- Two equal distance pieces on a motor shaft, one on each side of its locating bearing. Datum: the bearing's front face.
- Shaft: 20.01 across under the front one, 19.95 under the rear one. An M12 x 1 nut squeezes the whole column.
- Front one: fills from 18.5 to 0.5 in front of the datum, between a brake hub (bore 22, outside 38) and a 20.1 x 28 shim.
- Rear one: fills from 14 to 32 behind it, between the bearing's inner ring (to about 28.6) and a resolver hub of 25.
- Fixed parts round them have bores of 41 and 42.
- The front one helps set a brake gap of 0.25, which heat must not change. On the gap's other side is the brake's steel magnet body, which bears on the same bearing's outer ring.
- 2,900 rpm, dry, inside a closed motor.
- 1,200 a year.

Steel is the material because the brake's magnet body is steel: both grow alike from the bearing forward, and the brake gap stays put. The shaft is steel too, so heat hardly changes the nut's squeeze. Mild steel S235 is enough, turned and parted from tube, faced to length and blackened against rust.

The length is 18, and one size serves both places. The bore of 20.1 slides over the shaft with at least 0.09 of play.

The outside is 28. That covers the bearing's inner ring almost fully and stays well clear of the fixed bores. The edges are broken by 0.5, so each end face runs from 21.1 to 27.

The smallest contact is against the 25 resolver hub, 141 mm². The nut's thread has a stress area of about 96 mm², so the spacer's face sees about two thirds of the thread's stress.

The model, in CadQuery:

```python
"""Spacer. z = 0 is its own front end, 18.5 in front of the datum for the front one and 14 behind it for the rear one; z points rearward."""

import cadquery as cq

EDGE = 0.5  # broken edges
SPACER_BORE, SPACER_D, SPACER_L = 20.1, 28, 18  # one on each side of the locating bearing

spacer = (
    cq.Workplane("XY")
    .circle(SPACER_D / 2)
    .circle(SPACER_BORE / 2)
    .extrude(SPACER_L)
    .edges("%CIRCLE")
    .chamfer(EDGE)
)

result = spacer
```
